Job: carry a robot's forearm and turn it from a gear at the rear. Distances run forward from the gear's output face.

- Gear: Ø14 centring hole, eight M6 threads on Ø32 from 0°, Ø4 dowel on radius 21 at 22.5°.
- Front bearing, 110 × 126 × 8, from 206 to 214 mm. A ring behind clamps its inner race, with twelve M4 on Ø100 from 15°.
- Seal lip on Ø110, from 216 to 223 mm.
- Forearm: seats at 226 mm in a Ø108 register, 2 mm deep; six M6 on Ø96 from 30°, Ø6 dowel on radius 48 at 0°.
- Motor leads coil round the shaft on a 40 mm radius, and pass forward through a 16 mm bush, 35 mm off the axis at 180°.

The forearm and its load bend the shaft with 195 N m at the front bearing, reversing as it rolls. Torque peaks at 96 N m. Make 1,200 a year.

This is a slim tube with a wide flange at one end. Cut from bar it would mostly become chips, so at 1,200 a year it is drop-forged in C45, then turned and deep-drilled. The bearing and seal seats are ground.

The tube is Ø50 with a Ø43 bore. Its section modulus is 5,560 mm³, so 195 N m gives 35 MPa. As that reverses, the tube runs into the flange with a 5 mm fillet. The bore also lets M6 heads down to the gear: on Ø32 they reach Ø42. They bear on an end wall 8 mm thick.

A Ø114 collar, 2 mm wide, parts bearing and seal. The flange starts at 206.4 mm, so the bearing's inner race stands 0.4 mm proud and the clamp ring presses on it alone. A short Ø107.9 spigot in front centres the forearm. The leads' hole goes through the flange, outside the tube. Its edge, 27 mm off the axis, cuts into the foot of the fillet, so that spot needs an endurance test.

The model, in CadQuery:

```python
"""Roll shaft. z runs forward along its axis, and the gear's output face lies at z = 41."""

import math
import cadquery as cq

SLIP = 0.04  # a pilot's clearance, off the shaft
TIGHT = 0.01  # a bearing's interference, on the ground shaft or off the bored seat; twice this in large aluminium seats
EDGE = 0.3  # chamfer of turned edges
NIP = 0.2  # half the gap left under the ring that clamps the bearing, so that its screws load the bearing's inner race
CLEAR = {3: 3.4, 4: 4.5, 5: 5.5, 6: 6.6, 8: 9, 10: 11, 12: 13.5, 16: 18}


def polar(r, angle):
    return r * math.cos(math.radians(angle)), r * math.sin(math.radians(angle))


ROOT_PIN = (6, 12)
ROLL_PIN = (4, 8)

CASE_NOSE = 264
ROLL_OUT_X = 41
ROLL_RING_X = 247
ROOT_X = 267
ROLL_OUT_HOLES = (32 / 2, 0, 360, 8)  # radius, first angle, sweep, count
ROOT_HOLES = (96 / 2, 30, 360, 6)
ROLL_CABLE = (-35, 0)
ROOT_PILOT = 108
ROLL_RING = (110, 126, 8)
ROLL_SEAL = (110, 125, 7)
ROLL_RING_END = ROLL_RING_X + ROLL_RING[2]
ROLL_SEAL_X = CASE_NOSE - ROLL_SEAL[2]
ROLL_CLAMP_HOLES = (100 / 2, 15, 360, 12)
ROLL_FILLET = 5  # between the shaft's tube and its flange
ROOT_PIN_AT, ROLL_PIN_AT = (48, 0), polar(21, 22.5)


def pin_hole(point, face, pin, way):
    """A reamed blind hole with a drilled point, going up (way = 1) or down (way = -1) from the face."""
    d, drill, deep = pin[0], pin[0] - 0.2, pin[1] / 2 + 2
    profile = [(0, 0), (d / 2, 0), (d / 2, deep), (drill / 2, deep), (0, deep + 0.18 * drill)]
    return (
        cq.Workplane("XZ")
        .polyline([(r, face + way * down) for r, down in profile])
        .close()
        .revolve(360, (0, 0, 0), (0, 1, 0))
        .translate((*point, 0))
    )


spigot = (14 - SLIP) / 2
tube, shoulder = 50 / 2, ROLL_RING_X + 2 * NIP
bearing = (ROLL_RING[0] + TIGHT) / 2
collar = 114 / 2
seal = ROLL_SEAL[0] / 2
pilot = (ROOT_PILOT - 3 * SLIP) / 2
bore, floor = 43 / 2, ROLL_OUT_X + 8

# turned body, as (radius, level)
shaft = (
    cq.Workplane("XZ")
    .polyline([
        (0, ROLL_OUT_X - 3),
        (spigot - EDGE, ROLL_OUT_X - 3), (spigot, ROLL_OUT_X - 3 + EDGE), (spigot, ROLL_OUT_X),
        (tube - EDGE, ROLL_OUT_X), (tube, ROLL_OUT_X + EDGE), (tube, shoulder),
        (bearing - EDGE, shoulder), (bearing, shoulder + EDGE), (bearing, ROLL_RING_END),
        (collar - EDGE, ROLL_RING_END), (collar, ROLL_RING_END + EDGE),
        (collar, ROLL_SEAL_X - EDGE), (collar - EDGE, ROLL_SEAL_X),
        (seal, ROLL_SEAL_X), (seal, CASE_NOSE - EDGE), (seal - EDGE, CASE_NOSE),
        (pilot, CASE_NOSE), (pilot, ROOT_X - EDGE), (pilot - EDGE, ROOT_X),
        (bore + EDGE, ROOT_X), (bore, ROOT_X - EDGE), (bore, floor), (0, floor),
    ])
    .close()
    .revolve(360, (0, 0, 0), (0, 1, 0))
)
shaft = shaft.edges(
    cq.selectors.BoxSelector(
        (-tube - 1, -tube - 1, shoulder - 0.2), (tube + 1, tube + 1, shoulder + 0.2), boundingbox=True
    )
).fillet(ROLL_FILLET)

# holes from the root face
root_face = cq.Workplane("XY", origin=(0, 0, ROOT_X))
shaft = shaft.copyWorkplane(root_face).polarArray(*ROOT_HOLES).hole(6, 20)
shaft = shaft.copyWorkplane(root_face).pushPoints([ROLL_CABLE]).hole(16, 22)
shaft = shaft.cut(pin_hole(ROOT_PIN_AT, ROOT_X, ROOT_PIN, -1))
shaft = shaft.copyWorkplane(root_face).polarArray(*ROLL_CLAMP_HOLES).hole(4, 20)

# holes from the gear's output face
out_holes = (
    cq.Workplane("XY", origin=(0, 0, ROLL_OUT_X))
    .polarArray(*ROLL_OUT_HOLES)
    .circle(CLEAR[6] / 2)
    .extrude(8)
)
shaft = shaft.cut(out_holes).cut(pin_hole(ROLL_PIN_AT, ROLL_OUT_X, ROLL_PIN, 1))

result = shaft
```
